- The see-through front of a laboratory machine's lifting door. It also wraps over the cabinet's top edge and must stop UV-C from a 15 W lamp inside.
- Datum in mm: x from the centre plane, y back from the cabinet's front, z from the bench.
- Door frame: x ±690, z 182 to 925, front face at y = 6, with 1 mm foam tape on it.
- Roof: top at z = 954, front edge at y = 35.
- Side covers: outer faces at x = ±710.
- Below: a light strip up to z = 166, then a fascia whose bend has a 35 mm outer radius, to be matched.
- Handle: four 8 mm spacer sleeves pass through at x = ±335, z = 214 and 232. They carry its 50 N.
- Motion: 75° upward about y = 105, z = 930.
- 15 to 30 °C; the machine is wiped with 70% ethanol.
- 150 a year.

The user must see the deck while the lamp's UV-C stays inside. Smoked acrylic 5 mm thick does both. It is laser cut, then bent hot over a form.

- **Face:** 1420 mm wide, flush with the side covers, and 792 mm high. It ends 2 mm above the light strip; the lower corners have a 50 mm radius.
- **Bend:** the 35 mm outer radius matches the fascia. The flat face then ends at z = 925, level with the door frame, so all the tape lies on flat sheet.
- **Lip:** it reaches back to y = 45, overlaps the roof by 10 mm and clears it by 1 mm. It lies ahead of the hinge axis, so it lifts off as the door opens.
- **Holes:** 10 mm round 8 mm sleeves. The handle's pull bypasses the acrylic, and 1 mm of play exceeds the 335 x 47e-6 x 15 = 0.24 mm by which it outgrows an aluminium frame.

Ethanol can craze acrylic. That requirement is missed: the pane is cleaned with detergent only.

The model, in CadQuery:

```python
"""Door pane. Here z = 0 is the cabinet's top, 960 mm above the bench; x and y are as in the brief."""

import cadquery as cq

WIDTH = 1420
TOP = 960
PANE_T, NOSE_R, CORNER_R = 5, 35, 50
DOOR_Z = 168
DOOR_LIP = 45
HANDLE_L = 656
POST_T = 14
POST_Z = (206, 244)

HEIGHT = TOP - DOOR_Z

# A front panel that wraps round the cabinet's edge at z = 0 and runs down to two round corners.
panel = (
    cq.Workplane("YZ")
    .moveTo(NOSE_R, 0)
    .lineTo(DOOR_LIP, 0)
    .lineTo(DOOR_LIP, -PANE_T)
    .lineTo(NOSE_R, -PANE_T)
    .tangentArcPoint((PANE_T, -NOSE_R), relative=False)
    .lineTo(PANE_T, -HEIGHT)
    .lineTo(0, -HEIGHT)
    .lineTo(0, -NOSE_R)
    .tangentArcPoint((NOSE_R, 0), relative=False)
    .close()
    .extrude(WIDTH / 2, both=True)
    .edges("|Y and <Z")
    .fillet(CORNER_R)
)

post_screws = (
    cq.Workplane("XZ", origin=(0, 0, sum(POST_Z) / 2 - 2 - TOP))
    .rarray(HANDLE_L + POST_T, 18, 2, 2)
    .circle(10 / 2)
    .extrude(-PANE_T)
)

result = panel.cut(post_screws)
```
